Strengthen the side walls of a rock breaker's boom between its foot pin and its lift pin.

- Datum: foot pin centre, x toward the boom's tip, y up, in mm.
- Side wall: 16 mm S355; the two walls' middles are 196 mm apart.
- Lower flange: from (22, −62) straight toward (1425, 435). Upper flange: from (−35, 56) straight toward (1240, 865). Both begin to curve before the lift pin. Their welds to the wall run along the outside and need torch room.
- A foot reinforcement ends on the line (172, −9) to (112, 149).
- Lift pin boss: 150 mm across at (1355, 612).
- A cylinder passes outside: nothing may stand out over 25 mm.
- Load: 23 kN m sideways bending at the foot, reversing.
- One on each wall, 80 a year.

Sideways bending makes each wall a flange: 23/0.196 = 117 kN. At x = 300 the wall is only about 208 mm deep, so 16 mm alone sees 35 MPa. Thicker walls throughout would add weight out to the tip. A 10 mm plate welded on here brings it to about 25 MPa, and stands out well inside the cylinder's limit.

It is laser-cut S355 with five rounded corners. The lower edge runs parallel to the lower flange, about 25 mm away, and the upper edge also keeps clear of its flange, so the torch can reach both seams.

Toward the foot the plate narrows to a rounded tip near (170, 72), about 27 mm from the foot reinforcement. The force then enters over a length and not at one cross weld. The strip between the two reinforcements stays bare, and the wall is only about 170 mm deep there: 117 kN on 170 × 16 mm is 43 MPa, the highest stress left in the wall. The two flanges, 232 × 16 mm each and left out of these sums, take a share and bring it under 30 MPa. The cross weld at the foot reinforcement's end is still the first place to look for cracks. At the other end it stops more than 100 mm short of the lift pin's boss. It is flat and symmetrical through its thickness, so one piece fits either side.

The part in build123d (millimetres):

```python
"""Lower doubler."""

import math
from collections import namedtuple
from build123d import *

Round = namedtuple("Round", "x y r")
DOUBLER_PLATE = 10
LOWER_DOUBLER = ((150, 62, 15), (335, 76, 60), (1215, 388, 110), (1110, 720, 150), (270, 212, 60))
MIN = (Align.CENTER, Align.CENTER, Align.MIN)
CUT = Mode.SUBTRACT


def way(angle):
    return Vector(math.cos(math.radians(angle)), math.sin(math.radians(angle)))


def heading(a, b):
    return math.degrees(math.atan2(b[1] - a[1], b[0] - a[0]))


def outline(*nodes):
    """A flat face inside those corners and arcs."""
    radii = [n.r if isinstance(n, Round) else 0 for n in nodes]
    runs = [heading(a, b) + math.degrees(math.asin((ra - rb) / math.dist(a[:2], b[:2]))) for a, b, ra, rb in zip(nodes, nodes[1:] + nodes[:1], radii, radii[1:] + radii[:1])]
    arcs = []
    for node, r, before, after in zip(nodes, radii, runs[-1:] + runs, runs):
        centre, turn = Vector(*node[:2]), math.remainder(after - before, 360)
        if r:
            turn = (after - before) % math.copysign(360, r)
        elif node[2:]:
            r = math.copysign(node[2], turn)
            centre += way(before + turn / 2 + 90) * (r / math.cos(math.radians(turn / 2)))
        arcs.append([centre + way(before + turn * k - 90) * r for k in ((0, 0.5, 1) if r else (0,))])
    edges = []
    for arc, following in zip(arcs, arcs[1:] + arcs[:1]):
        edges += [Edge.make_three_point_arc(*arc)] if arc[1:] else []
        edges += [Edge.make_line(arc[-1], following[0])] if (arc[-1] - following[0]).length > 1e-6 else []
    return Face(Wire(edges))


nodes = LOWER_DOUBLER
t = DOUBLER_PLATE
holes = ()
windows = ()

with BuildPart() as part:
    extrude(outline(*nodes), t, dir=(0, 0, 1))
    for x, y, d in holes:
        with Locations((x, y)):
            Cylinder(d / 2, t, align=MIN, mode=CUT)
    for window in windows:
        extrude(outline(*window), t, dir=(0, 0, 1), mode=CUT)

result = part.part
```
